Something soft has to go between a drone's landing skids and the ground.
- It fits on a round tube of 22 mm outside diameter. Each skid has 650 mm of straight tube on the ground and carries two of these.
- It is put on before the skid is fitted, past bends of 66 mm radius, and must stay put in flight.
- At rest the tube's underside should be at least 15 mm off the ground, because a spinning disc hangs low between the skids.
- Granules thrown by that disc cross about 60 mm above the ground, so stay below that.
- With a full hopper the drone stands with 148 N on each piece, and a hard landing puts up to 890 N on one.
- Mud, gravel and sun; it will be replaced now and then.
- 480 a year.

A length of foam tube does the whole job, sawn from stock with no other work.

The bore is 21 mm on a 22 mm tube, so the sleeve grips by its own stretch. It needs no glue and can be worked round the bends. Replacing it is less easy, as a whole sleeve goes on only with the skid off the drone. On a fitted skid, cut the old one away, slit the new one lengthwise, and bind it on with two cable ties drawn into the foam.

The outside is 55 mm. That holds the tube's underside 16.5 mm off the ground before the foam gives, and leaves about 5 mm under the path of the granules. At rest the foam may give only 1.5 mm under 148 N, so it must be a firm grade. The wall is 17 mm before stretching.

At 200 mm long, the tube presses on the foam with 890 / (22 x 200) = 0.20 MPa in a hard landing. Two sleeves take 400 of the 650 mm of straight tube, so they can stand well apart and keep the machine from rocking.

The model, in CadQuery:

```python
"""Skid sleeve, centred on the origin with its axis along x; the ground is at z = -27.5."""

import cadquery as cq

SKID_D = 22
FOAM_D = 55
FOAM_L = 200
FOAM_WALL = (FOAM_D - SKID_D + 1) / 2

tube = (
    cq.Workplane("YZ", origin=(-FOAM_L / 2, 0, 0))
    .circle(FOAM_D / 2)
    .circle(FOAM_D / 2 - FOAM_WALL)
    .extrude(FOAM_L)
)

result = tube
```
